Please design the plate that covers a quadcopter's arms and carries its battery. Origin midway between front and rear rotor axes, nose to -y, mm.

- Four arms underneath, 10 wide, clamped from 64 to 95 from rotor axes at (±140, -82) and (±115, 82). M3 screws at (±75.6, -56.0), (±57.0, -48.5), (±51.5, 53.7), (±33.2, 45.6).
- A camera neck underneath: M3 at (0, -67.5) and (0, -57.5). The camera swings ahead of y -75.
- 5 mm standoffs pass through at (±15.25, -49.5) and (±15.25, -0.5).
- Circuit board on top: M3 at (±15.25, -40.25) and (±15.25, -9.75). Plugs of 14 x 5 pass down between the standoffs.
- Battery: 260 g, 90 x 40, centred near y 65, on two 20 mm straps; 18 N, acting at y 82. Behind the arms, propellers sweep outside x ±38.8; keep 8 clear.

A hand may press 100 N on any edge. Mass up to 45 g, 200 a year, no carbon fibre.

One plate does both jobs, so the battery needs no bracket of its own. It is 2.5 mm glass-epoxy laminate, about 43 g; aluminium would come to over 60 g. A router cuts it, with a small cutter for the window corners and slots. Glass wears the cutters, so they are carbide, and the dust is drawn off.

Ears 10 mm wide cover the arms. The nose stops at y -74, short of the swinging camera. Behind the rear arms the plate runs on as a deck, 48 mm wide, to y 127, which leaves 14.8 mm to the propellers.

Four slots of 23 x 3.6 mm take the straps. A 15 mm round hole and six triangular windows lighten the deck. Beside the round hole 33 mm of width remains, and the battery's 18 N stresses the deck there to about 11 MPa. A hand's 100 N on the tail decides the material: 3 mm phenolic laminate with a 25 mm hole would see about 180 MPa beside the hole, and it breaks at 100 to 140. In the glass-epoxy plate the hand makes about 190 MPa, where the struts between the windows cross: 44 mm from the tail, 21.9 mm of width remains, and 100 x 44 / (21.9 x 2.5² / 6) is 193. The laminate's strength is 340.

Standoffs pass holes of 5.5 mm, and the harness a slot of 16 x 8 mm.

The model, in CadQuery:

```python
"""Upper plate."""

import math

import cadquery as cq

M3_CLEAR = 3.2
EDGE_BREAK = 0.3
BOTTOM_T = 2.5  # glass-epoxy laminate, as a hand on the tail would break phenolic
FRONT_ROTOR = (140, -82, -22)
REAR_ROTOR = (115, 82, 24)
ROTORS = [FRONT_ROTOR, REAR_ROTOR, *[(-x, y, 180 - sweep) for x, y, sweep in (FRONT_ROTOR, REAR_ROTOR)]]
ARM_W = 10
EAR_END = 64
CORNER_R = 0.6
ARM_BOLTS = (69.5, 89.5)
BODY_W, NOSE_W = 48, 18
NOSE_R, WAIST_FRONT_R, WAIST_REAR_R = 35, 40, 18
NOSE_TIP_R = 2
LOWER_NOSE_Y, UPPER_NOSE_Y = -104.5, -74
DECK_END_Y, DECK_CORNER_R, DECK_ROOT_R = 127, 4, 6
DECK_HOLE_Y, DECK_HOLE_D, DECK_RING_D = 64.5, 15, 35
WINDOW_W, WINDOW_END, WINDOW_R = 30.6, 57.5, 1.3
STRUT_W, STRUT_ANGLE, STRUT_FORK = 4.2, 20, 18.5
STRAP_SLOT_L, STRAP_SLOT_W, STRAP_SLOT_PITCH = 23, 3.6, (39.2, 71)  # for a 20 mm battery strap
BAY_Y = -25
STACK_PITCH = 30.5  # 30.5 x 30.5 controller stack
HARNESS_W, HARNESS_L, HARNESS_Y = 16, 8, -18  # slot for the plugs that pass down from the circuit board
STANDOFF_PITCH, STANDOFF_CLEAR = (30.5, 49), 5.5
HINGE_Y = -112.5
BASE_BOLTS_Y = (45, 55)


def polar(radius, angle):
    return cq.Vector(radius * math.cos(math.radians(angle)), radius * math.sin(math.radians(angle)), 0)


def on_arm(rotor, back, across=0):
    """The point that lies so far back from a rotor axis along its arm, and so far to the arm's left."""
    x, y, sweep = rotor
    return cq.Vector(x, y, 0) + polar(-back, sweep) + polar(across, sweep + 90)


def ear_root(rotor, across, x):
    """Where an ear's edge, drawn on inward, crosses that x."""
    start, way = on_arm(rotor, 0, across), polar(1, rotor[2])
    return start + way * ((x - start.x) / way.x)


def grid(pitch_x, pitch_y, y):
    return [cq.Vector(sx * pitch_x / 2, y + sy * pitch_y / 2, 0) for sy in (-1, 1) for sx in (-1, 1)]


FRAME_BOLTS = [*[on_arm(rotor, back) for rotor in ROTORS for back in ARM_BOLTS], *[cq.Vector(0, HINGE_Y + y, 0) for y in BASE_BOLTS_Y]]
STANDOFFS = grid(*STANDOFF_PITCH, BAY_Y)
STACK_HOLES = grid(STACK_PITCH, STACK_PITCH, BAY_Y)


def bottom_plate_sketch(tail):
    """Nose, waist and four ears; the nose is drawn too long here, and cut back later. tail: the corners behind the rear ear, each with its radius."""
    half = ARM_W / 2
    corners = [
        (cq.Vector(NOSE_W / 2, LOWER_NOSE_Y, 0), NOSE_TIP_R),
        (ear_root(FRONT_ROTOR, -half, x=NOSE_W / 2), NOSE_R),
        (on_arm(FRONT_ROTOR, EAR_END, -half), CORNER_R),
        (on_arm(FRONT_ROTOR, EAR_END, half), CORNER_R),
        (ear_root(FRONT_ROTOR, half, x=BODY_W / 2), WAIST_FRONT_R),
        (ear_root(REAR_ROTOR, -half, x=BODY_W / 2), WAIST_REAR_R),
        (on_arm(REAR_ROTOR, EAR_END, -half), CORNER_R),
        (on_arm(REAR_ROTOR, EAR_END, half), CORNER_R),
        *tail,
    ]
    corners += [(cq.Vector(-point.x, point.y, 0), radius) for point, radius in reversed(corners)]
    points = [point for point, _ in corners]
    sketch = cq.Sketch().polygon([*points, points[0]])
    for point, radius in corners:
        sketch = sketch.vertices(cq.NearestToPointSelector(point.toTuple())).fillet(radius).reset()
    return sketch


def deck_pattern_sketch():
    """Round hole, six triangular windows and four strap slots."""
    strut_l = 2 * WINDOW_END
    windows = (
        cq.Sketch()
        .push([(0, WINDOW_END / 2)])
        .rect(WINDOW_W, WINDOW_END)
        .reset()
        .circle(DECK_RING_D / 2, mode="s")
        .push([(0, STRUT_FORK)])
        .rect(STRUT_W, strut_l, angle=-STRUT_ANGLE, mode="s")
        .rect(STRUT_W, strut_l, angle=STRUT_ANGLE, mode="s")
        .reset()
    )
    pattern = cq.Sketch().circle(DECK_HOLE_D / 2)
    for window in windows:
        rounded = window.fillet2D(WINDOW_R, window.Vertices()).outerWire()
        pattern = pattern.face(rounded).face(rounded, angle=180)
    return (
        pattern
        .rarray(*STRAP_SLOT_PITCH, 2, 2)
        .slot(STRAP_SLOT_L - STRAP_SLOT_W, STRAP_SLOT_W, angle=90)
        .reset()
    )


deck = [(ear_root(REAR_ROTOR, ARM_W / 2, x=BODY_W / 2), DECK_ROOT_R), (cq.Vector(BODY_W / 2, DECK_END_Y, 0), DECK_CORNER_R)]
outline = (
    bottom_plate_sketch(deck)
    .push([(0, UPPER_NOSE_Y - BODY_W / 2)])
    .rect(BODY_W, BODY_W, mode="s")
    .reset()
    .vertices("<Y")
    .fillet(NOSE_TIP_R)
    .reset()
)
deck_pattern = cq.Workplane("XY", origin=(0, DECK_HOLE_Y, 0)).placeSketch(deck_pattern_sketch()).extrude(BOTTOM_T)

result = (
    cq.Workplane("XY")
    .placeSketch(outline)
    .extrude(BOTTOM_T)
    .cut(deck_pattern)
    .faces(">Z")
    .workplane(origin=(0, 0, 0))
    .pushPoints([(0, HARNESS_Y)])
    .slot2D(HARNESS_W, HARNESS_L)
    .cutThruAll()
    .pushPoints([*FRAME_BOLTS, *STACK_HOLES])
    .hole(M3_CLEAR)
    .pushPoints(STANDOFFS)
    .hole(STANDOFF_CLEAR)
    .faces("|Z")
    .edges()
    .chamfer(EDGE_BREAK)
)
```
